A soft rubber flap closes the suction mouth inside a pool cleaner's dirt chamber. This part holds the flap down along one edge.

Work from the middle one of three screw bosses. The bosses stand in a row at 52 mm pitch, and their flat tops are level. A rib, 1.8 mm wide at its top, joins the three at the same height. Thread-forming screws of 2.9 × 9.5 mm go into them. The flap is 130 mm wide and 1.5 mm thick, lies on the bosses and the rib, and has 5.4 mm holes round the screws. It extends 5 mm in front of the row. Behind the row it must be free to bend from 7 mm onward.

The edge must be gripped without crushing the rubber, however hard the screws are driven. Wet leaves and sand slide over the part, so nothing should snag them. There is no sunlight in there. Each cleaner has two mouths, so please plan for 60,000 a year.

Screws driven straight onto rubber squeeze it unevenly, so the clamp sets its own distance. Three sleeves, 5.2 mm across and 1.2 mm long, pass through the flap's holes and stand on the bosses. The 1.5 mm rubber is then squeezed to 1.2 mm, a fifth, whatever the torque.

The bar is 130 mm long to match the flap, and 10 mm wide. It ends 5 mm behind the screws and leaves the flap free where it has to bend.

A plain 2 mm strip would bow between screws 52 mm apart. A rim 4 mm high and 1.6 mm wide round a 2 mm floor would make it about four times as stiff without a thick section, but sand would settle in the 2 mm deep trough inside the rim, and the screw heads, 2.4 mm high, would stand 0.4 mm above it. So I make the bar solid and 4 mm thick, which between the screws is about eight times as stiff as the strip. Each head lies level with the top, in a round recess 6.8 mm across and 2.4 mm deep. Only the gap round the head, about 0.6 mm wide, can still hold a little sand. The ends are rounded by 3 mm so that leaves slide off. The price is time in the mould: 4 mm takes about four times as long to cool as 2 mm.

ABS is stiff enough and needs no sun resistance here. All features lie in the direction of opening, so a simple two-plate injection mould makes it. The screw holes are 3.2 mm.

The part in CadQuery (millimetres):

```python
"""Flap clamp.

The middle screw stands at x = 0, y = 23, and y runs toward the flap's free end.
z = 0 is the underside of the bar, 1.2 above the tops of the bosses.
"""

import math
import cadquery as cq

DRAFT = 1
FINE_DRAFT = 0.6
SMALL = (2.9, 2.3, 3.2, 6.5)
CLEAR = 2
INLET_FLAP = (130, 34, 1.5)
INLET_SCREW_Y = 23
INLET_PITCH = 52
CLAMP_SLEEVE = (5.2, 1.2)  # the clamp stands on these, and squeezes the flap by a fifth
HEAD_RECESS = (6.8, 2.4)  # diameter and depth: the screw heads lie level with the top, so that sand and leaves slide over


def tan(angle):
    return math.tan(math.radians(angle))


def inlet_screws():
    return [(k * INLET_PITCH, 0) for k in (-1, 0, 1)]


def inlet_plan(length):
    return cq.Sketch().rect(INLET_FLAP[0], length).vertices().fillet(3)


bar = (
    cq.Workplane("XY", origin=(0, INLET_SCREW_Y, 0))
    .placeSketch(inlet_plan(10))
    .extrude(4, taper=DRAFT)
    .pushPoints(inlet_screws())
    .circle(CLAMP_SLEEVE[0] / 2)
    .extrude(-CLAMP_SLEEVE[1])
    .pushPoints(inlet_screws())
    .circle(SMALL[CLEAR] / 2)
    .cutThruAll()
)

for x, y in inlet_screws():
    recess = cq.Solid.makeCone(
        HEAD_RECESS[0] / 2,
        HEAD_RECESS[0] / 2 - HEAD_RECESS[1] * tan(FINE_DRAFT),
        HEAD_RECESS[1],
        cq.Vector(x, INLET_SCREW_Y + y, 4),
        cq.Vector(0, 0, -1),
    )
    bar = bar.cut(cq.Workplane(obj=recess))

result = bar
```
